200 a year of a short axle, on which one end of a drone's camera tray turns through 90°.

Zero is the inner face of the cradle's side plate. A 625 bearing, with a 5 mm bore and an inner ring 8.5 mm in diameter, lies from 0 to 5 mm. Its housing reaches to 7 mm and has a 13.5 mm opening there. The tray's upright is 4 mm thick; its face stands at 17 mm and has four 3.4 mm holes on a 14 mm circle. M3 x 8 screws come through from the tray's side. The axle turns with the tray and must not work out of the bearing under vibration. A hard landing puts 38 N on it, crosswise.

The axle bridges 12 mm between bearing and tray, so it is a stepped pin with a flange, turned from 6061 bar in one piece.

The journal is 4.98 mm, which leaves 0.02 mm for retaining compound in the bearing's bore; glued in, it can't creep out. With 38 N acting 2.5 mm from the shoulder, its stress is 95 / 12.1 = 8 MPa, so aluminium does.

At 5 mm it steps up to 8 mm. The shoulder rests on the inner ring only, and the stem passes the housing's opening with 2.75 mm to spare all round.

The flange is 22 mm across, which puts 2.5 mm of metal outside the M3 threads on their 14 mm circle. It is 4 mm thick, from 13 to 17 mm: an M3 x 8 screw through the 4 mm upright just fills the thread, and 6 mm stays free to the housing.

The part in CadQuery (millimetres):

```python
"""Idler axle. z = 0 is the inner face of the cradle's side plate, and z points to the tray."""

import cadquery as cq

M3 = 3
HORN_D, HORN_T, HORN_TOP, HORN_PCD = 22, 3, 17, 14
IDLER_BORE = 5
IDLER_W = 5
IDLER_PLAY = 0.02
AXLE_D = 8

j, under = (IDLER_BORE - IDLER_PLAY) / 2, HORN_TOP - HORN_T - 1
axle = (
    cq.Workplane("XZ")
    .polyline([
        (0, 0.2), (j - 0.3, 0.2), (j, 0.5), (j, IDLER_W),
        (AXLE_D / 2, IDLER_W), (AXLE_D / 2, under),
        (HORN_D / 2, under), (HORN_D / 2, HORN_TOP), (0, HORN_TOP),
    ])
    .close()
    .revolve(360, (0, 0), (0, 1))
    .faces(">Z").workplane()
    .polarArray(HORN_PCD / 2, 0, 360, 4)
    .hole(M3, HORN_T + 1)
)

result = axle
```
